- Finger knob that tightens the camera clamp on a motorized head.
- Datum: outer face of the clamp's jaw, z outward along the screw.
- Screw: steel, with a collar 8.8 mm across from z = 0 to 1.8 mm, then a knurled shank 4.5 mm across that ends at z = 18.8 mm. The knob must never come loose from it.
- Room: with the clamp fully closed, a ledge lies 5.9 mm from the screw's axis and reaches out to z = 6.5 mm. Beyond it, the nearest part is 12.7 mm from the axis.
- Torque: 0.3 N m by thumb and finger, in cold hands too.
- Outdoors, 0 to 40 °C.
- 20,000 a year.

The ledge gives the knob its shape. Up to z = 6.7 mm there is only a neck of about 9 mm diameter, which passes over the ledge. The grip starts beyond it, 0.2 mm clear when the clamp is fully closed.

The grip is 15.6 mm across, with ten ribs that bring it to 17.7 mm. At 0.3 N m the fingers push with 300 / 8.85 = 34 N in all, and the ribs carry that without relying on friction.

ABS moulded over the knurled shank locks the two together with no screw or glue. Solid, a 15.6 mm knob would sink as it cooled. So a ring-shaped recess, open toward the jaw, runs up to z = 18 mm and leaves a neck wall of just over 2 mm and an outer wall of 1.5 to 1.7 mm. The end is 3.3 mm thick and covers the shank by 2.5 mm. The mould parts at z = 13 mm, and the grip tapers 1° both ways from there.

CAD program (CadQuery, mm):

```python
"""Clamp knob."""

import math
import cadquery as cq

KNOB_NECK_R, KNOB_NECK_L, KNOB_R, KNOB_L, KNOB_RIBS, RIB_R, RIB_Z = 4.5, 6.7, 7.8, 21.3, 10, 8.85, (8.5, 18.2)
KNOB_PARTING, KNOB_CORED = 13, 18
STUD_D, STUD_PITCH, STUD_COLLAR_D, STUD_COLLAR_T, STUD_END = 5, 0.8, 8.8, 1.8, 18.8  # the steel collar bears on the jaw
STUD_BLANK_D = STUD_D - 0.65 * STUD_PITCH


def tan(degrees):
    return math.tan(math.radians(degrees))


def pad(x, y, z, draft):
    """A rib or block over the spans x and y that grows from z[0] to z[1] with draft."""
    width, depth, height = abs(x[1] - x[0]), abs(y[1] - y[0]), abs(z[1] - z[0])
    inset = 2 * height * tan(draft)
    plane = cq.Plane((sum(x) / 2, sum(y) / 2, z[0]), (1, 0, 0), (0, 0, z[1] - z[0]))
    return (
        cq.Workplane(plane)
        .rect(width, depth)
        .workplane(offset=height)
        .rect(width - inset, depth - inset)
        .loft(ruled=True)
    )


def slim(z):
    return KNOB_R - abs(z - KNOB_PARTING) * tan(1)


outline = [
    (0, STUD_END), (STUD_BLANK_D / 2, STUD_END), (STUD_BLANK_D / 2, STUD_COLLAR_T),
    (STUD_COLLAR_D / 2, STUD_COLLAR_T), (KNOB_NECK_R + 0.1, KNOB_CORED), (6, KNOB_CORED),
    (6.15, KNOB_NECK_L), (slim(KNOB_NECK_L), KNOB_NECK_L),
    (KNOB_R, KNOB_PARTING), (slim(KNOB_L), KNOB_L), (0, KNOB_L),
]
section = (
    cq.Sketch()
    .polygon(outline + outline[:1])
    .vertices(cq.selectors.NearestToPointSelector((KNOB_R, KNOB_L, 0)))
    .fillet(1.6)
    .reset()
    .vertices(cq.selectors.NearestToPointSelector((KNOB_R, KNOB_NECK_L, 0)))
    .fillet(0.8)
    .reset()
)
knob = cq.Workplane("XZ").placeSketch(section).revolve(360, (0, 0, 0), (0, 1, 0))

lower, upper = [
    pad((KNOB_R - 0.8, RIB_R), (-0.9, 0.9), (KNOB_PARTING, end), 1)
    .edges()
    .filter(lambda e: e.Center().x > KNOB_R + 0.6 and abs(e.Center().z - KNOB_PARTING) > 1)
    .chamfer(0.3)
    for end in RIB_Z
]
rib = lower.union(upper)
for i in range(KNOB_RIBS):
    knob = knob.union(rib.rotate((0, 0, 0), (0, 0, 1), i * 360 / KNOB_RIBS))

result = knob
```
